This pin is one of two on which a pallet truck's rider platform folds up and down through 93°, many times a shift. Measured from the truck's centre line, it passes through 20 mm bores in two fixed plates, at 79 to 89 mm and 160 to 170 mm. Between them, from 92.5 to 159.5 mm, lies the platform's hinge barrel, with a 20 mm long plain bush of 20 mm bore in each end. The plates are welded in one by one, so their bores can be slightly out of line. A rider on the platform's outer corner can load one pin with 14 kN. The yearly need is 300.

The bushes need a hard, smooth journal, so the pin is hardened shafting, grooved and ground. Its diameter is 19.75 mm, because a close fit would jam in bores that are not quite in line.

At worst each end passes 7 kN from a bush to a plate, with 18.5 mm between their middles. That is 130 N m, or about 171 MPa in the pin.

The plates span 91 mm. A circlip groove sits 0.3 mm beyond each outer face, so the pin floats a little and carries no end load. The grooves are 19 mm in diameter and lie outside the loaded length. The pin is 101 mm long, which leaves solid metal beyond each groove, and both ends are chamfered to find the bushes.

CAD program (FreeCAD, mm):

```python
"""Platform pin, along z. The origin is its middle, 124.5 from the truck's centre line."""

import FreeCAD as App
import Part
from FreeCAD import Vector

CIRCLIP = {8: (7.6, 0.9, 0.8), 12: (11.5, 1.1, 1), 16: (15.2, 1.1, 1), 20: (19, 1.3, 1.2), 25: (23.9, 1.3, 1.2),
           30: (28.6, 1.6, 1.5)}  # DIN 471: groove, its width, ring
PIN_PLAY = 0.04
PIN_END = 5
PIN_FLOAT = 0.3
LEAD_IN = 0.8
LUG_T = 10
PANEL_W, PANEL_T, NOTCH_W = 92, 3, 160
DECK_LUG_X = (PANEL_W - PANEL_T - LUG_T, NOTCH_W)
DECK_GRIP = NOTCH_W + LUG_T - DECK_LUG_X[0]
DECK_PIN_PLAY = 0.25  # the lugs are reamed loose and welded on a bar


def turned(profile):
    """A body of revolution from (diameter, z) points."""
    points = [Vector(across_it / 2, 0, z) for across_it, z in profile]
    face = Part.Face(Part.makePolygon(points + points[:1]))
    return face.revolve(Vector(0, 0, 0), Vector(0, 0, 1), 360)


def pin_profile(d, length, grip=None, play=PIN_PLAY):
    """(diameter, z) along the upper half of a pin; with a grip, it has a circlip groove beyond it."""
    ground, end = d - play, length / 2
    groove = []
    if grip:
        root, width, _ = CIRCLIP[d]
        start = grip / 2 + PIN_FLOAT
        groove = [(ground, start), (root, start), (root, start + width), (ground, start + width)]
    return [*groove, (ground, end - LEAD_IN), (ground - 2 * LEAD_IN, end), (0, end)]


d = 20
grip = DECK_GRIP
length = grip + 2 * PIN_END
play = DECK_PIN_PLAY

half = pin_profile(d, length, grip, play)
result = turned(half + [(across_it, -z) for across_it, z in reversed(half)])
Part.show(result)
```
